- Outer segment of a gripper finger. It presses on the object with 25 N, 26 mm beyond its hinge.
- Datum: the hinge pin, 4 mm, on which the tip turns; x toward the back, z toward the fingertip.
- It hangs between two cheeks of the near segment, 13 mm apart, in a finger 22 mm wide. Behind the pin the cheeks end 1 mm above its axis; round the pin they have a radius of 7.3 mm.
- A 2 mm thick link pushes on a 3 mm pin, 12 mm long, at (5.8, 1.5), with up to 340 N. That pin is held fast in the tip.
- A torsion spring round the hinge pin, 5.8 mm across and 2.5 mm wide, has one leg reaching 10 mm up at x = 2.6.
- Travel: from straight to 40° forward. Two stop blocks in the cheeks, between 1.7 and 6.5 mm from the middle, end the curl; they begin 5.8 mm from the hinge axis, and their tops are 2.5 mm below it. Their stop faces lie in a plane through that axis, 40° back from straight down.
- A rubber pad covers the front and runs on over the knuckle; a 9 × 15 mm rubber nail sits on the back.
- 400 a year.

Hinge, lever and stop crowd round one pin, so I shape the tip as a single sintered PA12 piece, printed on its side, with pin holes reamed through both lugs in a jig.

- Two lugs, each 4.8 mm thick, stand 2.8 mm apart with link and spring between them. They leave 0.3 mm to each cheek.
- The hinge hole is 4.1 mm and runs free: 340 / (4 × 9.6) = 9 MPa. The link's pin sits in a 2.95 mm hole that grips it, at 340 / (3 × 9.2) = 12 MPa, the highest pressure in the part.
- Each lug has a tooth out to 8.2 mm radius, which meets its block after 40°. Behind the tooth the lug is notched down to 5.5 mm radius, so it passes the block until then.
- A shoulder above the hinge lands on the cheeks when the finger is straight, so a push at the fingertip can't bend it backward.
- The body tapers from 22 to 12.6 mm wide, to reach small things. Front and back are recessed for pad and nail.

The part in CadQuery (millimetres):

```python
"""Finger tip. The origin is 44 mm below the hinge pin, whose axis is at x = 0, z = NEAR_L."""

import cadquery as cq

NEAR_L, FINGER_W, FINGER_PLAY = 44, 22, 0.3
HEEL_PIN = (5.8, 45.5)
FINGER_PIN, INSIDE_W = 4, 13
LINK_PIN = 3
TIP_KNUCKLE_R = 7.3
TIP_GAP = 2.8  # between the tip's lugs, for link and spring
STOP_TOOTH = (5.5, 8.2, 42.2)  # on each of the tip's lugs: the radii of its root and its end, and the top of the notch behind it
SPRING_WIRE = 0.6
SPRING_D = 5.2
SPRING_LEG = 10
TIP_ROWS = [(36, -7.4, 16.6, 11, 7), (45, -7.4, 16, 11, 7), (56, -7, 14.5, 10.8, 6), (68, -2, 14.5, 10.3, 4), (78, 3, 15.4, 9, 3), (86, 6, 14.6, 6.3, 2.5)]
TIP_PAD_EDGE = [(-6.8, 49.2), (-3.6, 52), (1, 55.4), (6, 60), (9.5, 68), (10.8, 78), (12.4, 87)]
PAD_TONGUE = (-4.5, 38.6, 54)
NAIL, NAIL_X, NAIL_Z = (9, 15, 1.5), 14.2, 77
TIP_PIN = (0, NEAR_L)
RUNS, HOLDS = 0.1, -0.05  # a pin's reamed hole, over the pin


def side(at=(0, 0)):
    """A sketch on it is the finger seen from its side."""
    return cq.Workplane("XZ", origin=(at[0], 0, at[1]))


def across_hole(at, d):
    return side(at).circle(d / 2).extrude(FINGER_W, both=True)


def finger_body(rows):
    sections = []
    for z, front, back, half, corner in rows:
        section = (
            cq.Sketch()
            .rect(back - front, 2 * half)
            .reset().vertices(">X").fillet(corner)
            .reset().vertices("<X").fillet(1.5)
            .reset()
        )
        sections.append(section.moved(cq.Location(cq.Vector((front + back) / 2, 0, z))))
    wires = [face.outerWire() for section in sections for face in section]
    return cq.Workplane(obj=cq.Solid.makeLoft(wires))


def in_front_of(curve):
    """All that lies on the gripping side of a curve through these points."""
    return (
        side()
        .moveTo(*curve[0])
        .spline(curve[1:], includeCurrent=True)
        .lineTo(-20, curve[-1][1])
        .lineTo(-20, curve[0][1])
        .close()
        .extrude(FINGER_W, both=True)
    )


def tip_blank():
    """Tip and pad as one."""
    # its shoulder stops on the near segment when the finger is straight
    below = (
        side()
        .polyline([(-10, 30), (30, 30), (30, NEAR_L + 1), (0, NEAR_L + 1), (-10, NEAR_L + 4)])
        .close()
        .extrude(FINGER_W, both=True)
    )
    knuckle_room = side(TIP_PIN).circle(TIP_KNUCKLE_R + FINGER_PLAY).extrude(FINGER_W, both=True)
    half = INSIDE_W / 2 - FINGER_PLAY
    lugs = (
        side(TIP_PIN).circle(TIP_KNUCKLE_R - 0.6).extrude(half, both=True)
        .union(
            side(TIP_PIN)
            .polyline([(-6.2, 2), (8.6, -1.5), (9.5, 2), (4, 9.5), (-5, 8)])
            .close()
            .extrude(half, both=True)
        )
        .union(side(HEEL_PIN).circle(3.4).extrude(half, both=True))
    )
    return finger_body(TIP_ROWS).cut(below).cut(knuckle_room).union(lugs)


def tip_pad_room():
    sole, start, end = PAD_TONGUE
    tongue = cq.Workplane("XY", origin=(sole - 10, 0, start)).box(
        10, INSIDE_W - 2 * FINGER_PLAY, end + 2 - start, centered=(False, True, False)
    )
    return in_front_of(TIP_PAD_EDGE).union(tongue)


TIP_HOLES = [(TIP_PIN, FINGER_PIN + RUNS), (HEEL_PIN, LINK_PIN + HOLDS)]

root, end, notch_top = STOP_TOOTH

# the teeth that end the curl
teeth = (
    side(TIP_PIN)
    .circle(end)
    .extrude(INSIDE_W / 2 - FINGER_PLAY, both=True)
    .intersect(
        side(TIP_PIN)
        .center(PAD_TONGUE[0] / 2, -end / 2)
        .rect(-PAD_TONGUE[0], end)
        .extrude(INSIDE_W, both=True)
    )
)

# behind them the lugs are notched for the near segment's blocks
notch = (
    side((end / 2, notch_top - end / 2))
    .rect(end, end)
    .extrude(INSIDE_W / 2, both=True)
    .cut(side(TIP_PIN).circle(root).extrude(INSIDE_W, both=True))
)

# between the lugs: room for link and spring
gap = (
    side()
    .polyline([(-4.5, 30), (10.5, 30), (10.5, NEAR_L + 4), (6, NEAR_L + 6.5), (-1, NEAR_L + 6.5), (-4.5, NEAR_L + 3)])
    .close()
    .extrude(TIP_GAP / 2, both=True)
)

nail_room = (
    cq.Workplane("YZ", origin=(NAIL_X, 0, NAIL_Z))
    .polyline([(-NAIL[0] / 2, -NAIL[1] / 2), (NAIL[0] / 2, -NAIL[1] / 2), (NAIL[0] / 2 - 0.7, NAIL[1] / 2), (0.7 - NAIL[0] / 2, NAIL[1] / 2)])
    .close()
    .offset2D(0.15, "intersection")
    .extrude(3)
    .edges("|X")
    .fillet(2.5 + 0.15)
)

# for the spring's leg
leg_room = cq.Workplane("XY", origin=(SPRING_D / 2 + SPRING_WIRE / 2 - 0.6, 0, NEAR_L)).box(
    1.2, TIP_GAP, SPRING_LEG + 0.5, centered=(True, True, False)
)

tip = tip_blank().union(teeth).cut(notch).cut(gap).cut(tip_pad_room()).cut(nail_room).cut(leg_room)
for pin, d in TIP_HOLES:
    tip = tip.cut(across_hole(pin, d))

# the shoulder is relieved for the countersink
relief = cq.Solid.makeCone(
    LINK_PIN / 2,
    LINK_PIN,
    LINK_PIN / 2,
    cq.Vector(HEEL_PIN[0], FINGER_PLAY - INSIDE_W / 2, HEEL_PIN[1]),
    cq.Vector(0, -1, 0),
)
tip = tip.cut(cq.Workplane(obj=relief))

result = tip
```
